This part carries the motor, the lower gear bearings and the cell of a toy helicopter. Datum: mast axis, x aft, y right, z above the floor, mm.

- Motor, below: can 7 diameter, 16 long, axis x 2.64, top face z 30.1. The face has a 2.5 nose and three 0.9 holes on a 2.3 radius, the first toward +x. Stall torque 1.85 mN·m; the can runs warm. A rib of the left side frame ends 0.1 under the can's lower rim, at z 14.0.
- Mast foot, 1.0 diameter, turning, ends at (0, 0), z 30.7.
- Fixed gear pin, 1.0, at (6.68, -1.42), from z 30.7; its gear starts at z 32.6.
- Idler spindle's free end, 1.0, at (7.63, 2.60), z 30.8.
- Upper plate, 0.9 thick, underside z 39.7, with 1.25 holes at (-4.9, ±5.2) and (10.5, -4.5).
- Case: inside width 13.5, floor z 23.0.
- Cell, 2.1 g, taped underneath from x -20 to -9.

500,000 a year.

The gear centres, the motor and the shaft foot belong in one moulding, so that little assembly error adds to the mesh. PA6 stands the warm can and is stiff enough at 0.8 mm.

A flat deck lies on the motor's face. Below it, a cup grips the can in a 6.91 mm bore over 3.6 mm, and two feet reach down to just above the case's floor. Warm, damp nylon may relax its grip, so three pegs enter the can's holes. At stall each takes only 1.85 / (3 × 2.3) = 0.27 N. They are 0.5 mm long, and the side frame's rib lets a loose can sink only 0.1 mm, so they stay in their holes.

Above the deck, three bosses carry the pins. The turning foot and the spindle's end get 1.12 mm bores, and the fixed pin a 0.97 mm press bore. Three posts, stepped to 1.3 mm pins, hold the upper plate by a press fit. Ribs 1.2 mm wide join posts and bosses.

A tongue 6 mm wide runs forward to x -20 for the cell's tape.

The model, in CadQuery:

```python
"""Gear frame."""

import math
import cadquery as cq

WALL = 0.8
THIN_WALL = 0.71
PIN_PRESS = 0.03
MOTOR_PRESS = 0.09
PLAY = 0.12
FLOAT = 0.1  # end float
LEAD_IN = 0.3
CASE_FLOOR = 22.3
MODULE = 0.3
SHIFT = 0.4
PULL_IN = 0.04  # the centres stand this much closer, as the teeth push the gears apart by their bearings' play
PINION_TEETH, WHEEL_TEETH, SMALL_TEETH, IDLER_TEETH, MAIN_TEETH = 8, 20, 9, 18, 36
MOTOR_D = 7
MOTOR_L = 16
MOTOR_NOSE_D = 2.5
MOTOR_HOLES, MOTOR_HOLE_REACH, MOTOR_HOLE_D, MOTOR_PEG_L = 3, 2.3, 0.9, 0.5  # pegs of the gear frame enter these holes in the can's face, and take its torque
DECK_Z = 30.1
WHEEL_Z = 32.6
RETAINER_Z = 39.7
DOUBLE_GEAR_AZIMUTH = -12
PIN_D = 1
PIN_Z = 30.7
PIN_BOSS_D = 2.6
FOOT_BOSS_TOP = 32.2
POSTS, POST_D, POST_PIN_D = [(-4.9, 5.2), (-4.9, -5.2), (10.5, -4.5)], 2.2, 1.3
DECK_OUTLINE = [(-6.15, -6.5, 1.1), (-3.7, -6.5, 1.1), (-2.2, -4.2, 1), (7.4, -4.2, 1), (9.2, -5.9, 1), (11.8, -5.9, 1.2), (11.8, -2.8, 1.5), (9.4, 4.2, 1.5), (-2.2, 4.2, 1), (-3.7, 6.5, 1.1), (-6.15, 6.5, 1.1)]
CUP_SEAT, CUP_LEAD_IN, CUP_FOOT_W, DECK_RIB_T, DECK_RIB_H = 3.6, 0.4, 2.6, 1.2, 1.1
TONGUE_END, TONGUE_W = -20, 6  # the cell hangs under this tongue of the gear frame
RETAINER_T = 0.9
FOOT_D = 1


def sin(degrees):
    return math.sin(math.radians(degrees))


def cos(degrees):
    return math.cos(math.radians(degrees))


def polar(r, degrees):
    return cq.Vector(r * cos(degrees), r * sin(degrees))


def centre_distance(a, b):
    return MODULE * ((a + b) / 2 + SHIFT * (min(a, b) < 12)) - PULL_IN


DOUBLE_GEAR_REACH = centre_distance(SMALL_TEETH, MAIN_TEETH)
DOUBLE_GEAR_AT = polar(DOUBLE_GEAR_REACH, DOUBLE_GEAR_AZIMUTH)
MOTOR_AT = cq.Vector(DOUBLE_GEAR_AT.x - math.sqrt(centre_distance(PINION_TEETH, WHEEL_TEETH) ** 2 - DOUBLE_GEAR_AT.y**2), 0)
IDLER_REACH = centre_distance(IDLER_TEETH, MAIN_TEETH)
IDLER_AT = polar(IDLER_REACH, DOUBLE_GEAR_AZIMUTH + math.degrees(math.acos(
    (DOUBLE_GEAR_REACH**2 + IDLER_REACH**2 - centre_distance(SMALL_TEETH, IDLER_TEETH) ** 2) / (2 * DOUBLE_GEAR_REACH * IDLER_REACH))))
CUP_Z = CASE_FLOOR + THIN_WALL + FLOAT


def plate(corners, z, thickness):
    """A flat plate through corners (x, y, radius)."""
    body = cq.Workplane("XY", origin=(0, 0, z)).polyline([corner[:2] for corner in corners]).close().extrude(thickness)
    for x, y, radius in corners:
        body = body.edges(cq.selectors.NearestToPointSelector((x, y, z + thickness / 2))).fillet(radius)
    return body


def rod(at, bottom, top, d, d_top=None):
    """An upright round rod, or a cone if its top has another diameter."""
    start = cq.Vector(at) + cq.Vector(0, 0, bottom)
    if d_top and d_top != d:
        return cq.Solid.makeCone(d / 2, d_top / 2, top - bottom, start)
    return cq.Solid.makeCylinder(d / 2, top - bottom, start)


def funnel(at, top, d, size=LEAD_IN):
    """The lead-in at the top of an upright hole of diameter d."""
    return rod(at, top - size, top, d, d + 2 * size)


deck_top = DECK_Z + WALL
frame = plate(DECK_OUTLINE, DECK_Z, WALL)

# tongue for the cell
tongue = (
    cq.Workplane("XY", origin=(TONGUE_END / 2, 0, DECK_Z))
    .box(-TONGUE_END, TONGUE_W, WALL, centered=(True, True, False))
    .edges("|Z")
    .fillet(1)
)
frame = frame.union(tongue)

# motor cup
frame = frame.union(rod(MOTOR_AT, CUP_Z, deck_top, MOTOR_D + 2 * WALL + 0.15, MOTOR_D + 2 * WALL + 0.3))

# two feet of it stand on the case's floor
frame = frame.cut(
    cq.Workplane("XY", origin=(MOTOR_AT.x, MOTOR_AT.y, DECK_Z - CUP_SEAT - CUP_LEAD_IN - MOTOR_L))
    .rarray(MOTOR_D + CUP_FOOT_W, 1, 2, 1)
    .box(MOTOR_D, 2 * MOTOR_D, MOTOR_L, centered=(True, True, False))
)

for post in POSTS:
    frame = frame.union(rod(post, deck_top, RETAINER_Z, POST_D + 0.2, POST_D))
    frame = frame.union(rod(post, RETAINER_Z, RETAINER_Z + RETAINER_T + LEAD_IN, POST_PIN_D))
frame = frame.edges(">Z").chamfer(LEAD_IN)

# ribs from the posts to the bearings
for post, boss in zip(POSTS, (cq.Vector(), cq.Vector(), DOUBLE_GEAR_AT)):
    way = boss - cq.Vector(post)
    middle = (boss + cq.Vector(post)) * 0.5
    frame = frame.union(
        cq.Workplane("XY", origin=(middle.x, middle.y, deck_top))
        .slot2D(way.Length + DECK_RIB_T, DECK_RIB_T, math.degrees(math.atan2(way.y, way.x)))
        .extrude(DECK_RIB_H)
    )

for at, top, bore in (
    (cq.Vector(), FOOT_BOSS_TOP, FOOT_D + PLAY),
    (DOUBLE_GEAR_AT, WHEEL_Z - FLOAT, PIN_D - PIN_PRESS),
    (IDLER_AT, FOOT_BOSS_TOP, PIN_D + PLAY),
):
    frame = frame.union(rod(at, deck_top, top, PIN_BOSS_D))
    frame = frame.cut(rod(at, PIN_Z, top, bore)).cut(funnel(at, top, bore))

# pocket: a straight press seat for the can, with a lead-in
seat = (MOTOR_D - MOTOR_PRESS) / 2
nose = MOTOR_NOSE_D / 2 + PLAY / 2
pocket = (
    cq.Workplane("XZ", origin=(MOTOR_AT.x, MOTOR_AT.y, 0))
    .polyline([
        (0, CUP_Z),
        (seat + 0.25, CUP_Z),
        (seat + 0.2, DECK_Z - CUP_SEAT - CUP_LEAD_IN),
        (seat, DECK_Z - CUP_SEAT),
        (seat, DECK_Z),
        (nose, DECK_Z),
        (nose, deck_top),
        (0, deck_top),
    ])
    .close()
    .revolve(360, (0, 0, 0), (0, 1, 0))
)
frame = frame.cut(pocket)

# pegs against the motor's torque
for i in range(MOTOR_HOLES):
    at = MOTOR_AT + polar(MOTOR_HOLE_REACH, i * 360 / MOTOR_HOLES)
    frame = frame.union(rod(at, DECK_Z - MOTOR_PEG_L, DECK_Z, MOTOR_HOLE_D - 2 * FLOAT, MOTOR_HOLE_D - FLOAT))

result = frame
```
